Beside the barrel of a robot's hydraulic cylinder, this pipe takes oil from the valve block to the cylinder's far end. The two blocks face each other 64 mm apart, each with a 14 mm socket, 10 mm deep, on a common line; an 11.3 × 1.5 mm O-ring seals each socket. Oil flows both ways at up to 13.5 L/min and 70 bar, glaze mist settles on the outside, fitters must be able to take the cylinder apart without cutting or bending anything, and 48 pipes are needed a year.

A plug-in pipe answers the need to dismantle: it goes in as the blocks close, and comes out when they part. There is no thread to tighten and no end to tell from the other.

The body is 63.5 mm long, 0.5 mm less than the gap between the blocks. At the full 64 mm it would have no end play: a pipe 0.1 mm too long would hold the blocks apart, and the cylinder's barrel would no longer seat between them. The 0.5 mm of play leaves both O-rings well inside their sockets, at least 4.5 mm deep. Its shoulders stop the pipe from sliding out of either socket. It is 25.4 mm across, a stock size of round bar. At each end a 9 mm spigot, turned to 13.96 mm, enters the 10 mm socket without touching bottom. The O-ring's groove lies 5 mm from the shoulder.

In a 7 mm bore the oil peaks at 225,000 mm³/s / 38.5 mm² = 5.8 m/s. Under the groove the wall is still 2.3 mm, ample at 70 bar. Free-cutting steel suits a part that is all turning, with two fine grooves that must come out smooth. Bare, it would rust under the glaze mist, so the pipe is zinc-plated.

CAD program (OpenSCAD, mm):

```openscad
// Transfer pipe.

$fn = 96;

PLAY = 0.04;
LEAD = 0.5;
SPIGOT_L = 10;
PISTON_L = 24;
CAP_Z = 28;
CAP_H = 30;
BARREL_Z = CAP_Z + CAP_H - SPIGOT_L;
STROKES = [150, 190, 190];
MANIFOLD_Z = [-130, 42];
PIPE_D = 25.4;
PIPE_END = 14;
PIPE_BORE = 7;
PIPE_FLOAT = 0.5;  // end play between the blocks, so that the barrel seats first

// Half section of a groove, from d_from out to d_to, centred on z.
module groove(z, width, d_from, d_to) {
    translate([d_from / 2, z - width / 2])
        square([(d_to - d_from) / 2, width]);
}

HEAD_Z = [for (stroke = STROKES) BARREL_Z + stroke + PISTON_L - SPIGOT_L];
GROOVE_W = 2.15;

function pipe_length(k) = HEAD_Z[k] + MANIFOLD_Z[0] - CAP_Z - CAP_H - PIPE_FLOAT;

length = pipe_length(1);

// Half section of the pipe, with chamfers on ends and open shoulders.
module pipe_section() {
    bottom = 1 - SPIGOT_L;
    top = length + SPIGOT_L - 1;
    r_end = (PIPE_END - PLAY) / 2;
    r_pipe = PIPE_D / 2;
    r_bore = PIPE_BORE / 2;

    polygon([
        // lower spigot
        [r_end - LEAD, bottom],
        [r_end, bottom + LEAD],
        [r_end, 0],
        // body
        [r_pipe - LEAD, 0],
        [r_pipe, LEAD],
        [r_pipe, length - LEAD],
        [r_pipe - LEAD, length],
        // upper spigot
        [r_end, length],
        [r_end, top - LEAD],
        [r_end - LEAD, top],
        // bore
        [r_bore + LEAD, top],
        [r_bore, top - LEAD],
        [r_bore, bottom + LEAD],
        [r_bore + LEAD, bottom]
    ]);
}

module pipe() {
    rotate_extrude()
        difference() {
            pipe_section();
            for (z = [-5, length + 5])
                groove(z, GROOVE_W, PIPE_END - 2.4, PIPE_END + 1);
        }
}

pipe();
```
